A 25 kg lathe chuck needs a rear plate that centres it on the spindle and closes its back.

- Spindle side: A2-6 nose to ISO 702-1, with 106.375 mm taper at 7.125 degrees a side and a 19.05 mm drive button on the 133.4 mm circle.
- Chuck side: a recess 170 mm H6 and 5 mm deep, with four M6 threads on a 150 mm circle, 12 mm deep.
- Four M12 bolts on 133.4 mm pass through from the chuck into the nose. Seen from the chuck's face, the drive button lies 30 degrees clockwise from one of them, and an M6 thread lies 25 degrees anticlockwise from each.
- A 114 mm ring inside the chuck moves 4 mm beyond the recess's floor and must stop there, with up to 38 kN behind it.
- It must come out of its close fit without prying.
- The whole chuck may have 500 g mm of unbalance.
- Thickness 30 mm at most.

Quantity: 400 a year.

Centring depends on taper, rim and faces running true to each other, and they must survive repeated mounting. The plate is turned from 42CrMo4, drilled, hardened and then ground; taper and spindle face are ground in one holding.

It is 19 mm thick and 169.99 mm across, a close fit in the recess. A pocket 115 mm wide and 4 mm deep in the front takes the ring, and its floor is the stop. An R0.8 fillet rounds the pocket's corner.

The M6 heads are sunk 7 mm, so the spindle face stays clear and 12 mm remains under them. The drive button enters a 19.5 mm pocket, 9 mm deep. One such pocket alone would remove 21 g at 66.7 mm, or 1,400 g mm, nearly three times the limit. A second one opposite cancels it.

Two M8 threads run through the rim. Screws turned into them push against the chuck and lift the plate out squarely.

The part in CadQuery (millimetres):

```python
"""Adapter, its spindle face at z = 0; the floor of the chuck's recess lies on its front, at z = 19."""

from math import cos, radians, sin, tan

import cadquery as cq

BETWEEN = 45
M6_CLEAR, M6_SINK_D, M6_SINK_H = 6.6, 11, 7
BACK_EDGE = 1
RECESS_D = 170
BOLT_CIRCLE, BOLT_CLEAR = 133.4, 13.5  # ISO 702-1 A2-6, M12
ADAPTER_CIRCLE = 150
ADAPTER_ANGLE = 70
SEAT_R = 0.8
RING_ROOM_D, RING_ROOM_H = 115, 4  # recess in the adapter, whose floor is the rear stop
ADAPTER_D, ADAPTER_T = RECESS_D - 0.01, 19
TAPER_D, TAPER = 106.375, 7.125
TAPER_SMALL = TAPER_D - 2 * ADAPTER_T * tan(radians(TAPER))
BUTTON_D, BUTTON_H, BUTTON_ANGLE = 19.5, 9, BETWEEN - 30
JACK_ANGLE, JACK_TAP = 115, 8


def circle(d, start=BETWEEN, count=4):
    """Evenly spaced (x, y) on a circle."""
    angles = [radians(start + 360 * i / count) for i in range(count)]
    return [(d / 2 * cos(a), d / 2 * sin(a)) for a in angles]


BOLTS = circle(BOLT_CIRCLE)
ADAPTER_SCREWS = circle(ADAPTER_CIRCLE, ADAPTER_ANGLE)
BUTTONS = circle(BOLT_CIRCLE, BUTTON_ANGLE, 2)  # the second pocket balances the first
JACKS = circle(ADAPTER_CIRCLE, JACK_ANGLE, 2)


def is_root(edge):
    """The corner between the recess's wall and its floor."""
    return (
        abs(edge.radius() - RING_ROOM_D / 2) < 1e-3
        and edge.Center().z < ADAPTER_T - RING_ROOM_H / 2
    )


taper = cq.Workplane(obj=cq.Solid.makeCone(TAPER_D / 2, TAPER_SMALL / 2, ADAPTER_T))
ring_room = (
    cq.Workplane("XY", origin=(0, 0, ADAPTER_T - RING_ROOM_H))
    .circle(RING_ROOM_D / 2)
    .extrude(RING_ROOM_H)
)

adapter = (
    cq.Workplane("XY")
    .circle(ADAPTER_D / 2)
    .extrude(ADAPTER_T)
    .cut(taper)
    .cut(ring_room)
)
adapter = adapter.edges("%CIRCLE").filter(lambda e: not is_root(e)).chamfer(BACK_EDGE)
adapter = adapter.edges("%CIRCLE").filter(is_root).fillet(SEAT_R)

adapter = adapter.pushPoints(BOLTS).circle(BOLT_CLEAR / 2).cutThruAll()
# threads to jack it out of the body
adapter = adapter.pushPoints(JACKS).circle(JACK_TAP / 2).cutThruAll()
adapter = adapter.pushPoints(BUTTONS).circle(BUTTON_D / 2).cutBlind(BUTTON_H)
adapter = (
    adapter.pushPoints(ADAPTER_SCREWS)
    .circle(M6_CLEAR / 2)
    .cutThruAll()
    .pushPoints(ADAPTER_SCREWS)
    .circle(M6_SINK_D / 2)
    .cutBlind(M6_SINK_H)
)

result = adapter
```
